Needed: a support for the mist chamber in a disinfection robot's cabinet, with a pump hung under it. x runs rearward from the wheel axle, y from the middle, in mm.

- It lies on two rails, 30 wide, at y = ±145, with M5 threads at x = -70 and 150.
- The chamber's floor is 216 square, centred on (35, 0). Four M5 tie rods hold it down, 92 from that centre each way.
- Through the chamber's floor come a 40 pipe at (75, -40), a 10 tube at (-10, 50), and two M16 fittings at (62, 42) and (-5, -55), whose 24 mm nuts, 8 high, already sit under that floor when the chamber is set down.
- The pump hangs from two M4 threads at (-10, 23) and (-10, 77).
- A 32 filler pipe at (167, 0) must be able to leave rearward.
- Rear posts fill x = 185 to 215, y = ±130 to ±160. Free room: x = -140 to 230, y to ±185.
- Load about 6 kg. Disinfectant drips on it. 100 a year.

The job is a flat bridge between two rails, with many holes that must agree with the chamber above. A laser cuts them in one setting, and those for pressed-in nuts and studs are then drilled to size. I make it from 3 mm 5052, as this alloy resists damp well. Left bare it wouldn't last, though: disinfectants with chlorine pit it, most of all beside the stainless nuts and studs. So it gets a powder coat about 0.08 mm thick on all faces, put on once nuts and studs are pressed in, with their threads masked. The cut edges are brushed round first, as powder lies thin on sharp ones. The coat narrows the open holes and the notch by 0.16 mm, and the tightest, 5.5 mm for the M5 screws, still have 0.34 mm of play. The model gives the sizes of the metal.

It is 320 mm wide, out to the rails' outer edges, and runs from x = -95 to 200. Behind x = 182 it narrows to 250 mm and passes between the rear posts.

The tie rods screw into M5 clinch nuts and the pump hangs on pressed-in studs, so the top stays flat under the chamber.

Holes of 36 mm surround the two M16 fittings. Their nuts measure 28 mm over the corners, so they drop through and the chamber's floor lies flat on the shelf. Pipe and tube pass with clearance, in 54 and 16 mm holes.

A notch 34 mm wide, open to the rear, lets the filler pipe out without taking the shelf apart.

The model, in build123d:

```python
"""Shelf. Carries the mist chamber, and the pump under it; x and y are those of the robot."""

from build123d import *

PLATE = 3  # brackets, shelf, partition and lid
CLEAR = {3: 3.4, 4: 4.5, 5: 5.5, 6: 6.6, 8: 9}  # clearance holes by thread
CLINCH_HOLE = {4: 5.4, 5: 6.4, 6: 8.7}  # holes for self-clinching nuts
CAB_X = 20
PROFILE = 30
POST_X, POST_Y = 180, 145
FILLER_X = 167
SHELF_X = (-95, 200)
SHELF_SCREW_X = (-70, 150)
CHAMBER_X = 35
TIE_PITCH = 184
OVERFLOW_AT = (75, -40)
OVERFLOW_D = 40
PUMP_PITCH = 54
FEED_AT = (-10, 50)
FEED_D = 10
ATOMISER_AT = (62, 42)
FLOAT_AT = (-5, -55)
FILLER_PIPE_D = 32
SIDES = (-1, 1)


def square(pitch, x=0, y=0):
    return [(x + i * pitch / 2, y + s * pitch / 2) for i in SIDES for s in SIDES]


PUMP_STUDS = [(FEED_AT[0], FEED_AT[1] + s * PUMP_PITCH / 2) for s in SIDES]


def holes(d, places, depth=None):
    """Holes in the piece being built: through it all, or so deep to either side of each place."""
    with Locations(*places):
        Hole(d / 2, depth)


post = CAB_X + POST_X - PROFILE / 2 - 3
half = [(SHELF_X[0], -POST_Y - PROFILE / 2), (post, -POST_Y - PROFILE / 2), (post, -POST_Y + 20), (SHELF_X[1], -POST_Y + 20)]
with BuildPart() as shelf:
    with BuildSketch() as plan:
        Polygon(*half, *[(x, -y) for x, y in half[::-1]], align=None)
        fillet(plan.vertices(), 4)
        # The filler pipe leaves with the tank, through this notch
        with Locations((SHELF_X[1], 0)):
            SlotCenterToCenter(2 * (SHELF_X[1] - FILLER_X), FILLER_PIPE_D + 2, mode=Mode.SUBTRACT)
    extrude(amount=PLATE)  # the metal alone; the powder coat adds about 0.08 to each face
    holes(CLEAR[5], [(x, s * POST_Y) for x in SHELF_SCREW_X for s in SIDES])
    holes(CLINCH_HOLE[5], square(TIE_PITCH, CHAMBER_X))
    holes(OVERFLOW_D + 14, [OVERFLOW_AT])
    holes(36, [ATOMISER_AT, FLOAT_AT])
    holes(FEED_D + 6, [FEED_AT])
    holes(4, PUMP_STUDS)

result = shelf.part
```
